Please design the lever that the lock rod swings in a car door latch.

Origin: its pivot, a 6 mm journal 2.2 mm long, seen from the side away from the carrier plate. It swings 18° anticlockwise from unlocked to locked.

- Rod: a post with a 4 mm tail at (18.1, -8.5), standing toward the viewer. Up to 100 N. Nothing may stand out behind it.
- Output: between y = 19.2 and 21.2 it pushes a link's edge from x = 1.25 to x = -4.85. The link can push back with about 35 N.
- End stops: the carrier, 0.1 mm behind the lever, has a slot 4.6 mm wide on a 9 mm radius, with end centres at -53.4° and -38.6°.
- A toggle spring of 1.2 mm wire hooks in at (-3.4, -21.7), its tip bent over behind.

180,000 a year, in a damp, greased place.

All the points lie in one plane, so this is a flat blank of 2 mm steel: a hub of 6 mm radius with three arms, to the rod, the link and the spring. The journal leaves it 0.2 mm of end play.

For the end stops I half shear a 4 mm stud out of the lever's back, 1.2 mm high, so that no extra pin is needed. In the 4.6 mm slot it gives the 18° of swing. A 100 N pull at 20 mm puts 222 N on this stud at 9 mm. At least 1 mm of it reaches into the slot, so it bears at 56 MPa or less. Plain S355 is enough, with no hardening.

The rod post's hole is 4.1 mm, countersunk at the back so that the set tail lies flush and clears the carrier. The toe is a round tip of 3.6 mm on a slim neck. The spring's eye is 2.2 mm, wide enough to thread the bent wire through.

The lever is pierced, countersunk, half sheared and blanked in one die, then tumbled and zinc plated.

CAD program (CadQuery, mm):

```python
"""Lock lever."""

from math import acos, atan2, cos, degrees, dist, radians, sin
import cadquery as cq


def polar(r, angle, centre=(0, 0)):
    return centre[0] + r * cos(radians(angle)), centre[1] + r * sin(radians(angle))


sheet = 2
bore_play = 0.15
rivet_play = 0.1
lock_swing = 18
lock_at = (10.2, 30)
hub_r, rod_end_r, eye_d, stop_stud_d, stop_stud_h = 6, 4.2, 2.2, 4, 1.2
toe_reach, toe_d, lock_stud_reach, lock_stud_angle = 19.5, 3.6, 9, 55
toe_at = polar(toe_reach, -90 + lock_swing / 2, lock_at)
lock_rod_at = polar(20, 25, lock_at)
pivot_d = 6
rod_pin_sink_d, rod_pin_d = 5.4, 4  # the rod post's tail: its countersunk end and its shank
lock_eye = polar(22, 90 + lock_swing / 2, lock_at)


def belt(*circles):
    """An outline of tangents laid anticlockwise round circles (x, y, radius); a negative radius is a hollow."""
    lines = []
    for a, b in zip(circles, circles[1:] + circles[:1]):
        normal = degrees(atan2(b[1] - a[1], b[0] - a[0]) - acos((a[2] - b[2]) / dist(a[:2], b[:2])))
        lines.append((polar(a[2], normal, a), polar(b[2], normal, b)))
    outline = cq.Workplane("XY").moveTo(*lines[0][0])
    for ends, following in zip(lines, lines[1:] + lines[:1]):
        outline = outline.lineTo(*ends[1]).tangentArcPoint(following[0], relative=False)
    return outline.close()


def flipped(point, centre=(0, 0)):
    """A point (y, z) as it lies from centre, seen from the carrier's inner side."""
    return point[0] - centre[0], centre[1] - point[1]


lock_rod, lock_stud = flipped(lock_rod_at, lock_at), polar(lock_stud_reach, -lock_stud_angle)

toe, eye, lean = flipped(toe_at, lock_at), flipped(lock_eye, lock_at), 90 - lock_swing / 2
neck = [polar(4.6, lean + side, polar(toe_reach - 4, lean)) for side in (90, -90)]

part = (
    belt((*toe, toe_d / 2), (*neck[0], -3), (0, 0, hub_r), (*eye, 3.3), (9.5, -15.5, -4),
         (*lock_rod, rod_end_r), (9, 6.5, -4), (*neck[1], -3))
    .moveTo(0, 0).circle((pivot_d + bore_play) / 2)
    .moveTo(*eye).circle(eye_d / 2)
    .extrude(sheet)
)

# For a pin whose tail is set flush with the face at z = 0.
part = (
    part.faces("<Z").workplane(origin=(*lock_rod, 0))
    .cskHole(rod_pin_d + rivet_play, rod_pin_sink_d, 90)
)

# The stop stud is sheared half out of the face at z = 0, and runs in a slot of the carrier.
stud = cq.Workplane("XY").moveTo(*lock_stud).circle(stop_stud_d / 2).extrude(-stop_stud_h)
part = part.cut(stud.translate((0, 0, sheet))).union(stud)

result = part
```
